- Purpose: the radiating mouth at the top of a probe's tubular antenna mast, which is a circular waveguide for 2.116 and 2.298 GHz in two crossed polarisations.
- Mast tube: 99 mm outside, 97.6 mm bore, cut square. Its end is z = 0, with z pointing out of the tube.
- Radio matching fixes the opening: a cross with arms 87 mm long overall and 22 mm wide, running straight from z = −8 to z = 62.
- A matching plate 97.25 mm in diameter is fixed across the lower end of this part, at z = −20. Between it and the cross the guide must stay round and nearly full bore.
- Every joint must conduct all the way round.
- Launch at 6 g; then vacuum, sunlight and deep cold.
- Yearly need: 4.

The cross has to run straight for 70 mm and join a round guide, so I mill the part in one piece from 6061-T6: cross and window from above, spigot and recess from below. At four a year no forming tool pays.

The cross's corners have an 8.5 mm radius, which lets a 16 mm cutter reach the full depth. Outside, a parallel cross leaves 3 mm walls, stiff enough to mill at that height.

A 97.25 mm spigot enters the tube by 20 mm, with 0.35 mm of play for conductive adhesive. Below z = −8 it is bored to 94.25 mm, so only a 1.5 mm wall narrows the guide there, and its end gives the matching plate a seat. A 3 mm flange of the tube's own diameter rests on the cut end and sets the height.

CAD program (build123d, mm):

```python
"""Mast tip."""

import functools
import math
from build123d import *

MAST_D = 99
MAST_WALL = 0.7
MAST_TIP_H = 62
TIP_SPIGOT = (8, 20, 1.5)
MAST_PLAY = 0.35
ADD = Mode.ADD
CUT = Mode.SUBTRACT
PLANES = {"X": Plane.YZ, "Y": Plane.XZ, "Z": Plane.XY}
piece = functools.cache


def polar(r, degrees):
    return r * math.cos(math.radians(degrees)), r * math.sin(math.radians(degrees))


def turn(points, degrees):
    c, s = polar(1, degrees)
    return [(c * x - s * y, s * x + c * y) for x, y in points]


def outline(points, r=0):
    """A polygon with corners of radius r."""
    if sum(a[0] * b[1] - a[1] * b[0] for a, b in zip(points, [*points[1:], points[0]])) < 0:
        points = points[::-1]
    with BuildSketch() as shape:
        Polygon(*points, align=None)
        if r:
            fillet(shape.vertices(), r)
    return shape.sketch


def discs(d, at=((0, 0),)):
    with BuildSketch() as shape:
        with Locations(*at):
            Circle(d / 2)
    return shape.sketch


def push(sketch, span, axis="Z", mode=ADD):
    """Extrudes a sketch over a span of an axis. Its coordinates are (y, z) for X, (x, z) for Y and (x, y) for Z."""
    low, high = sorted(-v if axis == "Y" else v for v in span)
    base = PLANES[axis].offset(low)
    extrude([base * face for face in sketch.faces()], high - low, dir=base.z_dir, mode=mode)


def rod(d, span, at=((0, 0),), axis="Z", mode=ADD):
    push(discs(d, at), span, axis, mode)


def bore(d, span, at=((0, 0),), axis="Z"):
    rod(d, span, at, axis, CUT)


MAST_BORE = MAST_D - 2 * MAST_WALL


def cross(length, width, r=8.5):
    return outline([p for k in range(4) for p in turn([(length / 2, -width / 2), (length / 2, width / 2), (width / 2, width / 2)], 90 * k)], r)


@piece
def make_mast_tip():
    (solid, length, wall), fit = TIP_SPIGOT, MAST_BORE - MAST_PLAY
    with BuildPart() as part:
        rod(fit, (-length, 0))
        bore(fit - 2 * wall, (-length, -solid))
        rod(MAST_D, (0, 3))
        push(cross(MAST_D - 6, 28), (3, MAST_TIP_H))
        push(cross(MAST_D - 12, 22), (-solid, MAST_TIP_H), mode=CUT)
    return part.part


result = make_mast_tip()
```
